A slim leg strut has to be joined to the middle of a level outrigger tube on a small helicopter. The tube is 12 mm outside and runs through the joint. The strut is a 4.5 mm tube whose axis meets the tube's axis at the datum point and runs down and outward, 25 degrees from vertical; it starts 10 mm from that point. When a foot catches sideways, the strut pushes or pulls with about 50 N. Toward the mast, a battery lid ends 14.6 mm from the datum. The joint lives outdoors in drizzle and sun, and 120 are made a year.

With 50 N to carry, a bonded nylon joint is enough, and 120 a year would not repay a mould for a skewed socket. So it is laser-sintered PA12.

A sleeve 18 mm long and 15 mm outside slides over the tube, with a 1.4 mm wall. It reaches 9 mm to each side of the datum and so stays 5.6 mm clear of the lid. A cone grows out of it along the strut's line, from 11 mm at the root to 7.8 mm at its mouth, 25 mm out. The strut sits 15 mm deep. Its bond area is pi x 4.5 x 15 = 212 mm², so 50 N gives only 0.24 MPa.

Both bores are 0.2 mm over their tubes, which leaves room for epoxy, and have 0.3 mm lead-ins.

CAD program (OpenSCAD, mm):

```openscad
// Knee.

$fn = 96;

SLIP = 0.2;  // play of a sintered socket on what it takes
LEAD_IN = 0.3;
ARM_D = 12;
FITTING_D = ARM_D + 3;
KNEE_L = 18;
STRUT_D = 4.5;
STRUT_BOSS_D = 7.8;
STRUT_ROOT_D = 11;
STRUT_START = 10;
STRUT_BOSS_L = 25;
INNER_LEAN = 25;
eps = 0.01;

// A hole that starts at z = 0 and goes up to depth.
module bore(d, depth) {
    translate([0, 0, -eps])
        cylinder(d = d, h = depth + eps);
}

// The lead-in chamfer of a hole that starts at z = 0.
module mouth(d, size = LEAD_IN) {
    translate([0, 0, -eps])
        cylinder(r1 = d / 2 + size + eps, r2 = d / 2, h = size + eps);
}

module inner_way() {
    rotate([0, 180 - INNER_LEAN, 0])
        children();
}

module strut_boss() {
    cylinder(d1 = STRUT_ROOT_D, d2 = STRUT_BOSS_D, h = STRUT_BOSS_L);
}

// A sintered socket for the strut, with its lead-in.
module strut_socket() {
    translate([0, 0, STRUT_BOSS_L])
        mirror([0, 0, 1]) {
            bore(STRUT_D + SLIP, STRUT_BOSS_L - STRUT_START);
            mouth(STRUT_D + SLIP);
        }
}

// The arms' sockets meet in the middle of the knee.
module arm_sockets() {
    translate([0, 0, -KNEE_L / 2])
        bore(ARM_D + SLIP, KNEE_L + eps);
    for (side = [0, 1])
        mirror([0, 0, side])
            translate([0, 0, -KNEE_L / 2])
                mouth(ARM_D + SLIP);
}

difference() {
    union() {
        rotate([0, 90, 0])
            cylinder(d = FITTING_D, h = KNEE_L, center = true);
        inner_way() strut_boss();
    }
    rotate([0, 90, 0]) arm_sockets();
    inner_way() strut_socket();
}
```
